- The instrument well of a small survey boat has a formed ASA floor, 2 mm thick at most and about 250 x 258 mm. This part backs it from below and leads the instruments' weight to a central trunk.
- Datum: the trunk's axis.
- Trunk: 180 mm outside; the bond round it needs 1.5 mm.
- A collar 196 mm across sits on the trunk and is bedded in paste against this part's underside.
- The instrument plate is held by four M5 screws at x = ±70, y = ±82. Their blind inserts have 17 mm flanges and bond underneath.
- Load: 100 N downward, 25 N at each screw, with jolts in transport.
- Damp air inside the hull.
- 100 a year.

The load enters at four points outside the trunk and has to travel inward, so the shape is a ring with four ears. It is flat, which makes routed sheet enough; a laser would char ABS and draw hydrogen cyanide from it. ABS takes the same adhesive as the ASA floor.

The bore is 183 mm, the trunk plus 1.5 mm of bond all round. The ring is 204 mm across and so covers the 196 mm collar with 4 mm to spare.

Each ear is 62 mm wide. Its screw lies 107.8 mm from the axis, 17.8 mm outside the trunk. With 25 N there and 3 mm of sheet, the bending stress is 25 x 17.8 / (62 x 3² / 6) = 4.8 MPa, even if the floor gives no help. That leaves room for jolts.

At that radius the insert's flange ends 99.3 mm from the axis, 1.3 mm clear of the collar. The screw holes are 5.5 mm, and 6 mm fillets ease the ears into the ring.

The part in CadQuery (millimetres):

```python
"""Well doubler."""

import math
import cadquery as cq

PASTE = 1.5                                 # bond round the trunk
TRUNK_BORE = 177
TRUNK_WALL = 1.5
TRUNK_D = TRUNK_BORE + 2 * TRUNK_WALL
PATCH_T = 3                                 # thickness of this part, which backs the well's floor where the formed sheet draws thin
EAR_X = 70
EAR_Y = 82
EAR_W = 62
EARS = [(i * EAR_X, j * EAR_Y) for i in (-1, 1) for j in (-1, 1)]
COLLAR_D = 196

doubler = cq.Workplane("XY").circle(COLLAR_D / 2 + 4).extrude(PATCH_T)
for x, y in EARS[:2]:
    doubler = doubler.union(
        cq.Workplane("XY")
        .slot2D(2 * math.hypot(x, y) + EAR_W, EAR_W, math.degrees(math.atan2(y, x)))
        .extrude(PATCH_T)
    )

doubler = (
    doubler.edges("|Z")
    .filter(lambda e: abs(math.hypot(e.Center().x, e.Center().y) - COLLAR_D / 2 - 4) < 0.1 and abs(e.Center().y) > 1)
    .fillet(6)
)

doubler = (
    doubler.faces(">Z").workplane(origin=(0, 0, PATCH_T))
    .circle(TRUNK_D / 2 + PASTE)
    .pushPoints(EARS)
    .circle(2.75)
    .cutThruAll()
)

result = doubler
```
